- Needed: 800 a year, one under each side cabinet of an air shower. The part closes the cabinet's foot and ties it to the floor section.
- Datum: x from the cabinet's passage face outward, y from its middle, z from the floor's top (mm).
- Space between the cabinet's walls: x 1.2 to 218.8, y -423.8 to 423.8. A seam 2.4 thick reaches in from the outer wall to x 209 at y 0.
- The inner wall has a service window above z 45; stay below it there.
- The floor has M6 threads at (50, 0), (170, -250) and (170, 250), and holes for M10 ground anchors at (110, -210) and (110, 210).
- When a section is craned by its cabinets, its 33 kg floor hangs on two of these parts: 33 x 9.81 / 2 = 162 N each.
- Indoor air, 10 to 35 °C, cleaned with isopropanol.

A shallow tray does this job: flat underneath, to lie on the floor, with edges turned up 15 mm to be welded to the cabinet's walls. The edges stay well below the window at 45 mm.

It is laser cut and bent from 1.2 mm stainless 304, which needs no coating against the cleaning. The load is light: 162 / 3 = 54 N a bolt on average when the floor hangs from it.

The tray measures 217.1 x 846.6 mm. That leaves 0.5 mm in the width and 0.5 mm at each end, so it drops in between folded walls, and the weld fills the gap. It lies against the passage side. A notch 7 mm wide runs in to x 208 and clears the tip of the seam by 1 mm. It leaves 2.3 mm open on each side of the seam, and the four corners are open between the bends. These are drawn as cut, and must be welded shut as well to close the foot.

Three 6.6 mm holes pass the M6 bolts, and two of 11 mm the anchors, which so hold cabinet and floor down together.

CAD program (build123d, mm):

```python
"""Bottom pan."""

import math
from build123d import *

MODULE = 850
DEPTH = 220  # of a side cabinet
SHEET = 1.2
CLEAR = {3: 3.4, 4: 4.5, 5: 5.5, 6: 6.6, 8: 9}  # ISO 273, medium
MITRE_GAP = 0.4  # between the lips of a pan, and at its lapped corners
NEST = 0.5  # the gap beside a folded pan in the piece that takes it; it lies against one side, and the weld or the glue fills the rest
CHANNEL_PITCH = 210
FLOOR_BOLTS = [(50, 0), (170, -250), (170, 250)]
ANCHOR_D, ANCHORS = 11, [(DEPTH / 2, s * CHANNEL_PITCH) for s in (-1, 1)]  # for M10 anchors
SEAM = 11
FLANGE = 15
SEAM_SLOT = (SEAM + 1, 7)  # the notch round the seam: its depth from the cabinet's outer face, and its width
X, Y, Z = Vector(1, 0, 0), Vector(0, 1, 0), Vector(0, 0, 1)
STANDING = (Align.CENTER, Align.CENTER, Align.MIN)


def facing(point, way=Z, across=None):
    """A place at point, with its z along way and its x along across."""
    return Plane(Vector(point), x_dir=across or (Y if abs(way.X) > 0.5 else X), z_dir=way).location


def grid(pitch, count=(2, 2), at=(0, 0)):
    return [(at[0] + (i - (count[0] - 1) / 2) * pitch[0], at[1] + (j - (count[1] - 1) / 2) * pitch[1]) for i in range(count[0]) for j in range(count[1])]


def holes(spots, d, depth, way=Z):
    with Locations(*[facing(spot, way) for spot in spots]):
        Cylinder(d / 2, depth, align=STANDING, mode=Mode.SUBTRACT)


def block(xs, ys, zs, mode=Mode.ADD):
    """A box from three ranges; a single number is a width about the middle."""
    ranges = [sorted(r) if isinstance(r, tuple) else (-r / 2, r / 2) for r in (xs, ys, zs)]
    with Locations(tuple(low for low, high in ranges)):
        Box(*(high - low for low, high in ranges), align=Align.MIN, mode=mode)


def strip(points, t=SHEET):
    """The section of formed sheet. One face runs through the points, with the metal on its left; a corner (u, v) has an inside radius of t, and (u, v, r) of r."""
    spots = [Vector(p[:2]) for p in points]
    ways = [(b - a).normalized() for a, b in zip(spots, spots[1:])]
    with BuildSketch() as section:
        with BuildLine():
            for side in (0, t):
                at = spots[0] + Z.cross(ways[0]) * side
                for point, spot, before, after in zip(points[1:], spots[1:], ways, ways[1:]):
                    turn = math.atan2(before.cross(after).Z, before.dot(after))
                    inside = point[2] if len(point) > 2 else t
                    radius = inside + t if turn > 0 else -inside
                    centre = spot - before * (radius * math.tan(turn / 2)) + Z.cross(before) * radius
                    arc = [centre - Z.cross(way.normalized()) * (radius - side) for way in (before, before + after, after)]
                    if (arc[0] - at).length > 1e-6:
                        Line(at, arc[0])
                    ThreePointArc(*arc)
                    at = arc[2]
                Line(at, spots[-1] + Z.cross(ways[-1]) * side)
            for end in (0, -1):
                Line(spots[end], spots[end] + Z.cross(ways[end]) * t)
        make_face()
    return section.sketch


def channel(width, depth, length, t=SHEET, lip=0, radius=None):
    """A folded channel along y: its web lies on z = 0 and its legs point up."""
    edge = [(width / 2, 0), (width / 2, depth)] + ([(width / 2 - lip, depth)] if lip else [])
    path = [(side * u, v, radius or t) for side in (-1, 1) for u, v in edge[::side]]
    with BuildPart() as part:
        extrude(Plane.XZ * strip(path, t), length / 2, both=True)
    return part.part


def pan(width, length, depth, t=SHEET, lips=(0, 0), radius=None, laps=(0, 0)):
    """A sheet on z = 0, folded up on all four sides. Lips turn inward from its sides and its ends, and are mitred where they meet.

    laps: how far its sides and its ends run on past their folds, above a relief, to shut the corners.
    """
    corner = t + (radius or t)
    with BuildPart() as part:
        add(channel(width, depth, length - 2 * corner, t, lips[0], radius))
        add(channel(length, depth, width - 2 * corner, t, lips[1], radius), rotation=(0, 0, 90))
        for side in (-1, 1):
            xs, ys = ((side * (size / 2 - t), side * size / 2) for size in (width, length))
            if laps[0]:
                block(xs, length - 2 * (corner - laps[0]), (corner + t, depth))
            if laps[1]:
                block(width - 2 * (corner - laps[1]), ys, (corner + t, depth))
        if all(lips):
            with BuildSketch(Plane.XY.offset(depth - t)):
                for x, y in grid((width, length)):
                    with Locations((x, y)):
                        Rectangle(4 * max(lips), MITRE_GAP, rotation=math.copysign(45, x * y))
                Rectangle(width - 2 * corner, length - 2 * corner, mode=Mode.INTERSECT)
            extrude(amount=t, mode=Mode.SUBTRACT)
    return part.part


def deck(t):
    """The pan that closes a cabinet's section; x = 0 is the cabinet's passage face, and the pan lies against the wall on that side."""
    with BuildPart() as part:
        with Locations(((DEPTH - NEST) / 2, 0)):
            add(pan(DEPTH - 2 * SHEET - NEST, MODULE - 2 * (SHEET + NEST), FLANGE, t))
        block((DEPTH - SEAM_SLOT[0], DEPTH), SEAM_SLOT[1], (0, FLANGE), Mode.SUBTRACT)
    return part.part


def make_cabinet_cap():
    return deck(SHEET)


with BuildPart() as part:
    add(make_cabinet_cap())
    holes(FLOOR_BOLTS, CLEAR[6], SHEET)
    holes(ANCHORS, ANCHOR_D, SHEET)

result = part.part
```
